- Passes a holding brake's torque from its friction disc to the motor shaft.
- Datum: front end of the shaft's seat, z toward the rear.
- Seat: 7.3 round, 5 long, with a flat 3.2 from the axis; an 8.5 collar behind it. The part goes on from the front.
- Disc: moulded phenolic, 3 thick, from z -0.8 to 2.2. It slides on from the front, out of the worker's reach, and must float by 0.14 along the shaft. Its inside will be shaped to suit this part, but its rubbing rim starts at 15.8 across.
- A fixed plate behind the disc has a 14 mm hole that this part turns in.
- Torque: 0.29 N m, either way, standing still.
- Yearly need: 10,000.

A phenolic disc wants its load spread, so the hub has ten teeth rather than a square or a single key. They are 13 mm over the tips, which leaves 0.5 mm all round in the plate's hole, and 11.3 at the roots. At about 6 mm radius, 0.29 N m is 48 N, under 5 N a tooth if they share it.

Teeth, flatted bore and lead-ins all run along one axis, so the part is pressed and sintered in steel and only tumbled afterwards.

The bore is 0.08 mm larger than the seat, room for retaining compound. Over the round part of the seat, about 90 mm², the bond sees about 0.9 MPa, and the flat stands behind it if it should fail.

The front ends of the teeth are bevelled so that the disc finds its way on. The rear of the bore is opened out, to start easily on the seat.

The model, in build123d:

```python
"""Brake hub."""

from math import cos, dist, radians, sin
from build123d import *

LEAD_IN = 0.3
HUB_SEAT_D, HUB_FLAT, HUB_BOND = 7.3, 3.2, 0.08  # the flat, from the axis, takes the brake's torque
HUB_TEETH, HUB_ROOT_D, HUB_TIP_D, HUB_FLANKS, HUB_L = 10, 11.3, 13, (10.5, 6), 5


def polar(r, angle):
    return r * cos(radians(angle)), r * sin(radians(angle))


def turned_by(x, y, angle):
    c, s = polar(1, angle)
    return x * c - y * s, x * s + y * c


def half_section(points):
    """The sketch of a turned shape, from (radius, z) points."""
    with BuildSketch(Plane.XZ) as section:
        Polygon(*points, align=None)
    return section.sketch


def outline(corners):
    """The sketch of a polygon of (x, y, corner radius)."""
    with BuildSketch() as shape:
        Polygon(*[corner[:2] for corner in corners], align=None)
        for radius in sorted({r for _, _, r in corners if r}):
            points = shape.vertices()
            fillet([min(points, key=lambda v: dist((v.X, v.Y), (x, y))) for x, y, r in corners if r == radius], radius)
    face = shape.face()
    return Sketch([face if face.normal_at().Z > 0 else -face])


def hub_corners(play=0, tip_play=0):
    """The hub's ten teeth as (x, y, corner radius), widened by play on the flanks and by tip_play over tips and roots."""
    root, tip = [Vector(*polar(d / 2, flank)) for d, flank in zip((HUB_ROOT_D, HUB_TIP_D), HUB_FLANKS)]
    along = (tip - root).normalized()
    shift = along * tip_play + Vector(-along.Y, along.X) * play
    flank = [((corner + shift).X, (corner + shift).Y, r) for corner, r in ((root, 0.35), (tip, 0.3))]
    tooth = [(x, -y, r) for x, y, r in flank] + flank[::-1]
    return [(*turned_by(x, y, k * 360 / HUB_TEETH), r) for k in range(HUB_TEETH) for x, y, r in tooth]


HUB_LEAD = [(HUB_ROOT_D / 2 + 0.3, 0), (HUB_TIP_D / 2 - 0.25, LEAD_IN), (HUB_TIP_D, LEAD_IN), (HUB_TIP_D, 0)]
HUB_MOUTH = [(0, HUB_L), (HUB_SEAT_D / 2 + 0.5, HUB_L), (HUB_SEAT_D / 2 + 0.2, HUB_L - LEAD_IN), (0, HUB_L - LEAD_IN)]


def hub_bore():
    with BuildSketch() as bore:
        Circle((HUB_SEAT_D + HUB_BOND) / 2)
        with Locations((HUB_FLAT + HUB_BOND / 2, 0)):
            Rectangle(HUB_SEAT_D, HUB_SEAT_D, align=(Align.MIN, Align.CENTER), mode=Mode.SUBTRACT)
    return bore.sketch


with BuildPart() as hub:
    extrude(outline(hub_corners()), amount=HUB_L)
    extrude(hub_bore(), amount=HUB_L, mode=Mode.SUBTRACT)
    for lead_in in (HUB_LEAD, HUB_MOUTH):
        revolve(half_section(lead_in), Axis.Z, mode=Mode.SUBTRACT)

result = hub.part
```
